Each side of the robot has a rocker whose upward swing at the castor end must stop at 4.5°. Your part holds the rubber buffer that stops it.

Datum is the rocker's pivot axis. A 4 mm plate overhead has its underside 227 mm above the pivot, with a 6.6 mm hole 95 mm behind it for an M6 × 16 screw from above. The rocker's flat top lies 59 mm above the pivot when level. The buffer is 15 mm high, 25 mm in diameter with a 21 mm tip, and has an M6 stud 10 mm long.

Take 900 N on the buffer: that covers the whole loaded weight on the two rear castors, 545 N each at 128 mm from the pivot, or 734 N here. 120 a year, indoors.

First the length. At 4.5° the rocker's top meets the far edge of the buffer's tip at 59 / cos 4.5° + (95 + 10.5) × tan 4.5° = 67.5 mm above the pivot. With 15 mm of buffer, 227 − 67.5 − 15 leaves 144.5 mm.

A plain round post does the rest: 20 mm 6061-T6 bar, faced and tapped at both ends, then anodised. Straight compression is only about 3 MPa. What matters is the tilt: at 4.5° the push has a side part of 71 N, which over 159.5 mm makes 11 N m at the plate. In the bar that is 14 MPa, and the 19 mm end face gives the single screw a broad seat against it.

Both ends get the same M6 thread, 14 mm deep. That takes the buffer's 10 mm stud and the 12 mm of screw that comes through the plate, and the post can't be fitted upside down.

The part in CadQuery (millimetres):

```python
"""Stop post. The origin is the middle of its lower end, where the buffer screws in, and +z is up.

The constants count heights from the ground and y rearward from the robot's middle; the pivot axis lies at y = 130, z = 53.
"""

import math
import cadquery as cq

SLOT_TOP = 280
PITCH = {3: 0.5, 4: 0.7, 5: 0.8, 6: 1, 8: 1.25, 12: 1.75}
LEAD_IN = 0.5


def tan(degrees):
    return math.tan(math.radians(degrees))


PIVOT_Y = 130
PIVOT_Z = 53
ROCK = 4.5
LINK_T = 12
BUFFER_TIP = 21
BUFFER_H = 15
STOP_THREAD = 14
ARM_BUFFER_Y = 225
CASTOR_H = 100
POST_D = 20


def tap(body, d, end, depth):
    """A blind thread, with three pitches of core hole under it."""
    body = body.faces(end).workplane().hole(d, depth)
    return body.faces(end).workplane().hole(round(d - PITCH[d] + 0.01, 1), depth + 3 * PITCH[d])


def buffer_z(face, y):
    """Where the tip of a buffer at y hangs, if the rocker's face at that height is to meet it at the end of its swing."""
    return PIVOT_Z + (face - PIVOT_Z) / math.cos(math.radians(ROCK)) + (abs(y - PIVOT_Y) + BUFFER_TIP / 2) * tan(ROCK)


ARM_BUFFER_Z = buffer_z(CASTOR_H + LINK_T, ARM_BUFFER_Y)
STOP_POST_L = SLOT_TOP - ARM_BUFFER_Z - BUFFER_H
thread = 6

rod = cq.Workplane("XY").circle(POST_D / 2).extrude(STOP_POST_L).edges("%CIRCLE").chamfer(LEAD_IN)
for end in ("<Z", ">Z"):
    rod = tap(rod, thread, end, STOP_THREAD)

result = rod
```
